We need the large gear of a 5:1 right-angle drive that turns the camshaft of a tool changer at 43 rpm, with up to 240 N m at the camshaft. It meshes with a straight bevel pinion of 20 teeth, module 3, 20° pressure angle and 24 mm face width, with 0.2 mm of backlash, and sits on a cam's spigot of 247.96 mm diameter with its flat back 51 mm from the pinion's axis, against a shim that sets the mesh. Eight M8 screws come through the cam's flange, 137 mm from the axis, and reach 10 mm into the gear. A fixed sleeve beside it limits its radius to 152 mm, a lever sweeps across 30 mm from its back, it dips in oil, and the yearly need is 400.

A ratio of 5:1 to 20 teeth makes 100 teeth, and at module 3 a pitch diameter of 300 mm. The tips reach a radius of 150.6 mm, inside the 152 mm allowed. As the cam passes through the middle, the gear is only a ring with a 248 mm bore.

I turn it from 42CrMo4 and relieve its stresses before the teeth are milled. Then it is nitrided, because a quench would warp so thin a ring. The back is finished last, since it decides how true the gear runs. Milled teeth are noisier than lapped ones, but need no special gear machine.

The peak torque puts 240 N m / 0.138 m = 1.74 kN on the teeth at the middle of their width. Their roots are round.

At its thickest the ring measures 28.2 mm, which leaves 1.8 mm to the lever. Eight M8 threads in the back, 137 mm from the axis, hold it to the cam. They are 12 mm deep, and about 4 mm of steel remain between the drilled holes and the tooth roots.

The part in FreeCAD (millimetres):

```python
"""Bevel ring. Its axis is y: the flat back lies at y = -82, the pinion's axis crosses at y = -31, and the teeth face +y."""

import math

import FreeCAD as App
import Part
from FreeCAD import Vector


def sin(angle):
    return math.sin(math.radians(angle))


def cos(angle):
    return math.cos(math.radians(angle))


def tan(angle):
    return math.tan(math.radians(angle))


def polar(radius, angle, about=(0, 0)):
    return about[0] + radius * cos(angle), about[1] + radius * sin(angle)


BORE_LEAD = 1
FACE_CAM_R = 124
MODULE, PINION_TEETH, RING_TEETH, TOOTH_W, BACKLASH = 3, 20, 100, 24, 0.2
DEDENDUM = 1.25 * MODULE
RING_BACK = -82
RING_SCREW_R = 137
RING_TAP = 12
MOTOR_Y = -31
PITCH = {8: 1.25}
ORIGIN = Vector(0, 0, 0)
AXIS = Vector(0, 1, 0)


def turned(outline, centre=ORIGIN):
    """Revolves an outline of (radius, height) about an axis along y."""
    points = [centre + Vector(radius, height, 0) for radius, height in outline]
    return Part.Face(Part.makePolygon(points + points[:1])).revolve(centre, AXIS, 360)


def around(shape, count):
    return [shape.rotated(ORIGIN, AXIS, 360 * k / count) for k in range(count)]


def tap(place, size, depth):
    """A blind thread, with its core hole two pitches deeper."""
    core, deep = size - PITCH[size], depth + 2 * PITCH[size]
    return turned([
        (0, 0),
        (size / 2, 0),
        (size / 2, depth),
        (core / 2, depth),
        (core / 2, deep),
        (0, deep + 0.18 * core),
    ], place)


def bevel_point(teeth, mate, height, share=1):
    """(radius, distance from the apex along the axis) of a point so high over the pitch cone, at a share of the cone's length."""
    cone = math.degrees(math.atan2(teeth, mate))
    return share * (MODULE * teeth / 2 + height * cos(cone)), share * (MODULE * mate / 2 - height * sin(cone))


def bevel_flank(teeth, mate):
    """Two points (from the gap's middle, over the pitch cone) of a flank at the heel: involute on the back cone, 20 degrees."""
    pitch_r = MODULE * teeth / 2 * math.hypot(teeth, mate) / mate
    flank = []
    for height in (-DEDENDUM, 1.15 * MODULE):
        pressure = math.acos(pitch_r * cos(20) / (pitch_r + height))
        half = (math.pi * MODULE + BACKLASH) / 4 / pitch_r + math.tan(pressure) - pressure - tan(20) + math.radians(20)
        flank.append(((pitch_r + height) * math.sin(half), (pitch_r + height) * math.cos(half) - pitch_r))
    return flank


def ring_gap():
    """The ring's flanks are as straight as a rack's: their upper end and lean, and the radius of the round root between them."""
    low, high = bevel_flank(RING_TEETH, PINION_TEETH)
    lean = math.degrees(math.atan2(high[0] - low[0], high[1] - low[1]))
    return high, lean, low[0] / tan(45 - lean / 2)


def bevel_gap():
    """The gap between two straight bevel teeth, with a round root."""
    high, lean, root_r = ring_gap()
    low = polar(root_r, -lean, (0, root_r - DEDENDUM))
    sections = []
    for share in (0.78, 1.03):
        def point(side, height):
            radius, along = bevel_point(RING_TEETH, PINION_TEETH, height, share)
            return Vector(radius, MOTOR_Y - along, share * side)

        right, left = [[point(hand * side, height) for side, height in (low, high)] for hand in (1, -1)]
        sections.append(Part.Wire([
            Part.makeLine(right[1], right[0]),
            Part.Arc(right[0], point(0, -DEDENDUM), left[0]).toShape(),
            Part.makeLine(left[0], left[1]),
            Part.makeLine(left[1], right[1]),
        ]))
    return Part.makeLoft(sections, True, True)


TOOTH_SHARE = 1 - TOOTH_W / (MODULE * math.hypot(RING_TEETH, PINION_TEETH) / 2)


def bevel_ring_blank():
    heel, toe = [(r, MOTOR_Y - along) for r, along in (bevel_point(RING_TEETH, PINION_TEETH, MODULE, share) for share in (1, TOOTH_SHARE))]
    return turned([
        (FACE_CAM_R, RING_BACK + BORE_LEAD),
        (FACE_CAM_R + BORE_LEAD, RING_BACK),
        (heel[0], RING_BACK),
        heel,
        toe,
        (FACE_CAM_R, toe[1] - 3 * MODULE),
    ])


ring = bevel_ring_blank()
ring = ring.cut(around(bevel_gap(), RING_TEETH))
ring = ring.cut(around(tap(Vector(RING_SCREW_R, RING_BACK, 0), 8, RING_TAP), 8))

result = ring
Part.show(result)
```
